We need the fixed outer wall at the front corner of a switchgear house, IP23, 40 a year. Origin: outer corner at ground level; x runs along the front, y to the rear.

- It covers the front to x = 737, where sill and header begin, and the end to y = 470, where a removable panel meets it. The base's top is at 102, set back 4 mm; the eave is at 2330.
- Two 12 mm pins at the seam (x = 25, z = 400 and 1500) carry that panel.
- The first door's opening starts at x = 743.5, z = 203 to 2145. The door's gasket wants an edge 41 mm in front of the wall.
- A crank plate sits at x = 112, z = 868, on four M6 at ±82 and ±102. Its 38 mm bush passes through at (100, 850), two 24 mm lock barrels at (65, 911) and (39, 815), each with M6 at ±21 in height.
- A pane 460 × 196 sits behind the wall at (313, 1419).

The hand puts 300 N × 0.385 m = 116 N m into the crank plate.

The wall has to turn a weather corner, seal a door and hold the crank plate. One sheet of 3.04 mm mild steel, laser cut and bent round the corner, leaves no joint there for rain to enter. It is welded to the frame and painted.

The sheet starts at z = 92, so it hangs 10 mm over the base and water drips off outside. At the seam a 40 mm flange turns inward. It gives the removable panel a face to close on and has two 12.2 mm holes for the pins. Beside the door another flange turns outward by 41 mm and presses into the gasket.

The crank's torque and push enter through four bolts, each 131 mm from the plate's middle: 116 / (4 × 0.131) + 300 / 4 = about 300 N on the worst one, which the sheet takes without a backing plate. The bush has a 40 mm hole, 1 mm clear all round, so the crank plate alone locates it. The window opening is 424 × 160 mm and leaves the pane an 18 mm lap on every side.

CAD program (CadQuery, mm):

```python
"""Switch bay front. The entrance bay's front, wrapped round the near corner."""

import math
import cadquery as cq

T = 3.04  # 11 gauge sheet, bent with an inside radius of one thickness
BEND = 2 * T  # what a square bend takes from the outside of a corner
EDGE_BREAK = 0.25  # on pieces too large to tumble, cut edges that a hand meets are sanded off before the coat
SWITCH_BAY = 680
BAY = 914
FEEDERS = 5
BAY_LINES = [SWITCH_BAY + BAY * i for i in range(FEEDERS + 1)]
BAY_X = [x + BAY / 2 for x in BAY_LINES[:-1]]
BASE_H = 102
FLOOR = BASE_H + T
WALL_FOOT, WALL_TOP = 92, 2330
SEAM_Y, SEAM_FLANGE = 470, 40
COVER_EDGE = 15
SEAM_PIN = (12, 22)
SEAM_PINS = [(SEAM_FLANGE - COVER_EDGE, z) for z in (400, 1500)]
SIGHT_X, SIGHT_Z, SIGHT = 313, 1419, (424, 160)  # window on the blades
DOOR_W = 813
DOOR_FOOT = 190
DOOR_TOP = 2158
DOOR_LAP = 13
SILL_Z, HEAD_Z = DOOR_FOOT + DOOR_LAP, DOOR_TOP - DOOR_LAP
FIRST_JAMB = BAY_X[0] - DOOR_W / 2 + DOOR_LAP
COLLAR = 41
LOCK_BARREL = 24
LOCK_SCREW = 21
BUSH_D = 38
OPERATOR_X, OPERATOR_Z, OPERATOR = 112, 868, (190, 226, 12.7)
HUB_X = 100
HUB_Z = 850
KEY_R = 70
KEY_ANGLES = (120, 210)


def polar(r, angle, centre=(0, 0)):
    return centre[0] + r * math.cos(math.radians(angle)), centre[1] + r * math.sin(math.radians(angle))


def corners(size, centre=(0, 0)):
    return [(centre[0] + i * size[0] / 2, centre[1] + j * size[1] / 2) for i in (-1, 1) for j in (-1, 1)]


def break_edges(sheet, size, longer=45):
    """Deburrs the cut edges over a given length; a size of 0 gives the piece as it leaves the machines, before the sander."""
    def is_cut(edge):
        # the lines along the bends run nearly the full height, as do the free edges of seam flange and collar
        centre = edge.Center()
        on_free_edge = abs(centre.x - SEAM_FLANGE) < 0.01 or abs(centre.y + COLLAR) < 0.01
        return edge.Length() < 1000 or on_free_edge

    if not size:
        return sheet
    return sheet.edges().filter(lambda e: e.Length() > longer and is_cut(e)).chamfer(size)


def jamb(x):
    """A collar flange beside a door opening that lies toward +x."""
    bend = (
        cq.Workplane("XY", origin=(0, 0, SILL_Z + BEND))
        .moveTo(x - 3 * T, 0)
        .lineTo(x - BEND, 0)
        .tangentArcPoint((x - T, -T), relative=False)
        .lineTo(x - T, -COLLAR)
        .lineTo(x, -COLLAR)
        .lineTo(x, -T)
        .tangentArcPoint((x - BEND, T), relative=False)
        .lineTo(x - 3 * T, T)
        .close()
        .extrude(HEAD_Z - SILL_Z - 2 * BEND)  # the bend reliefs are drawn open; the corner welds fill them
    )
    collar = cq.Workplane("XY").box(T, COLLAR - BEND, HEAD_Z - SILL_Z, centered=False)
    return bend.union(collar.translate((x - T, -COLLAR, SILL_Z)))


def operator_bolts():
    return corners((OPERATOR[0] - 26, OPERATOR[1] - 22), (OPERATOR_X, OPERATOR_Z))


def key_locks():
    return [polar(KEY_R, angle, (HUB_X, HUB_Z)) for angle in KEY_ANGLES]


edge = EDGE_BREAK
wall_end = FIRST_JAMB - BEND

# front, side and seam flange in one bent sheet
panel = (
    cq.Workplane("XY", origin=(0, 0, WALL_FOOT))
    .moveTo(SEAM_FLANGE, SEAM_Y)
    .lineTo(BEND, SEAM_Y)
    .tangentArcPoint((0, SEAM_Y - BEND), relative=False)
    .lineTo(0, BEND)
    .tangentArcPoint((BEND, 0), relative=False)
    .lineTo(wall_end, 0)
    .lineTo(wall_end, T)
    .lineTo(BEND, T)
    .tangentArcPoint((T, BEND), relative=False)
    .lineTo(T, SEAM_Y - BEND)
    .tangentArcPoint((BEND, SEAM_Y - T), relative=False)
    .lineTo(SEAM_FLANGE, SEAM_Y - T)
    .close()
    .extrude(WALL_TOP - WALL_FOOT)
)

# the seam flange stops at the floor
flange_notch = (
    cq.Workplane("XY")
    .box(SEAM_FLANGE + 2, BEND + 1, FLOOR - WALL_FOOT + 1, centered=False)
    .translate((-1, SEAM_Y - BEND, WALL_FOOT - 1))
)
panel = panel.cut(flange_notch).union(jamb(FIRST_JAMB))

window = (
    cq.Workplane("XZ", origin=(SIGHT_X, T, SIGHT_Z))
    .rect(*SIGHT)
    .extrude(T)
    .edges("|Y")
    .fillet(2)
)
lock_screws = [(x, z + s * LOCK_SCREW) for x, z in key_locks() for s in (-1, 1)]
front_holes = (
    cq.Workplane("XZ", origin=(0, T, 0))
    .pushPoints([(HUB_X, HUB_Z)])
    .circle((BUSH_D + 2) / 2)
    .pushPoints(key_locks())
    .circle((LOCK_BARREL + 1) / 2)
    .pushPoints(operator_bolts() + lock_screws)
    .circle(6.6 / 2)
    .extrude(T)
)
seam_holes = (
    cq.Workplane("XZ", origin=(0, SEAM_Y, 0))
    .pushPoints(SEAM_PINS)
    .circle((SEAM_PIN[0] + 0.2) / 2)
    .extrude(T)
)
panel = panel.cut(window).cut(front_holes).cut(seam_holes)

result = break_edges(panel, edge)
```
